- Purpose: keeps the heat of a 200 °C oven chamber from the steel panel at the rear of the case, which may reach 80 °C at most in a 25 °C room.
- Two equal pieces lie one behind the other; together they may take up to 80 mm of depth.
- Datum: chamber axis, seen from the rear.
- Insulation at the sides has its inner faces 188 from the axis.
- Insulation below and above has its faces 186 from the axis; the piece stands on the lower one.
- Two steel tubes, 19.05 across, run straight through at 100 either side and 100 above the axis. The pieces are pushed on over them from the rear.
- No load but their own weight.
- Needed: 800 a year.

The neighbours set the outline, so material and thickness are what I choose. Ceramic fibre board stands the heat and holds its shape on edge without a frame. Each piece is 25 mm thick.

Taking 0.07 W/mK for the board and 10 W/m²K at the panel, two boards pass 175 / (0.05 / 0.07 + 0.1) = 215 W/m². The panel then sits about 21 K above the room, near 47 °C. One board alone would give about 63 °C, with little left for hot spots round the tubes.

The board is routed to 376 x 371.8, which fills the space and leaves hot air no path round the edges. The tube holes are 20 across: about 0.5 of clearance all round, and large enough for a router cutter. The holes lie evenly about the centre line, so either face can go to the front.

The model, in CadQuery:

```python
"""Back insulation."""

import cadquery as cq

BORE = 305
WALL = 3.42
OUT = BORE / 2 + WALL
RIB_H = 30
PORTS = [(-100, 100), (100, 100)]
BOARD_T = 25
BOARD_HALF = 213
JACKET = OUT + RIB_H  # half the room inside the insulation
width = 2 * (BOARD_HALF - BOARD_T)
length = 2 * JACKET
holes = [(x, z, 20) for x, z in PORTS]

slab = cq.Workplane("XY").box(width, length, BOARD_T, centered=(True, True, False))
for x, y, d in holes:
    slab = slab.cut(cq.Workplane("XY").center(x, y).circle(d / 2).extrude(BOARD_T))

result = slab
```
